The robot's wheel rim is 28 mm in diameter and 6.5 mm wide, with a ridge round its middle 1.6 mm wide and 0.7 mm high. This part goes round it and grips desks and printed paper mats. The axle runs 16.5 mm above the floor. Each wheel carries 0.7 N and has to push with 0.18 N when the robot starts. It is fitted by hand without adhesive and must not walk off sideways in turns. We need 20,000 a year.

Starting needs a friction coefficient of 0.18 / 0.7 = 0.26, which soft rubber gives on paper and on a desk. Natural rubber also stretches easily over the ridge. It is pressed and cured in a two-plate mould, then stripped off the ring that forms the inner groove.

The axle's height sets the outside at 33 mm as moulded; stretched on the rim it grows by about 0.6 mm, which lifts the axle by a harmless 0.3 mm. The bore is 27.3 mm, so the rim stretches it by 0.7 / 27.3 = 2.6 % and it holds itself on. A groove 1.6 mm wide and 0.7 mm deep takes the ridge and stops it from moving sideways.

The width matches the rim at 6.5 mm, and the outer edges have a 0.6 mm radius, so that they don't catch in a turn on the spot. The tread has 72 cross grooves, 0.4 mm deep, which leave 2.45 mm of rubber under them, or 1.75 mm over the ridge.

CAD program (CadQuery, mm):

```python
"""Tyre."""

import cadquery as cq

TYRE_D, RIM_D, WHEEL_W = 33, 28, 6.5
TYRE_R, TYRE_STRETCH = 0.6, 0.7  # edge radius; its bore is this much under the rim
TREADS, TREAD_W, TREAD_DEEP = 72, 0.8, 0.4
RIDGE_W, RIDGE_H = 1.6, 0.7  # keeps the tyre on the rim

bore = (RIM_D - TYRE_STRETCH) / 2
tyre = (
    cq.Workplane("XY")
    .cylinder(WHEEL_W, TYRE_D / 2)
    .edges("%CIRCLE")
    .fillet(TYRE_R)
    .cut(cq.Workplane("XY").cylinder(2 * WHEEL_W, bore))
    .cut(cq.Workplane("XY").cylinder(RIDGE_W, bore + RIDGE_H))
)

# cross grooves of the tread
groove = (
    cq.Workplane("XY", origin=(0, 0, -WHEEL_W))
    .polyline([(-TREAD_DEEP, TREAD_W / 5), (-TREAD_DEEP, -TREAD_W / 5), (0.05, -TREAD_W / 2), (0.05, TREAD_W / 2)])
    .close()
    .extrude(2 * WHEEL_W)
    .val()
)
grooves = (
    cq.Workplane("XY")
    .polarArray(TYRE_D / 2, 180 / TREADS, 360, TREADS)
    .eachpoint(lambda loc: groove.moved(loc))
)

result = tyre.cut(grooves)
```
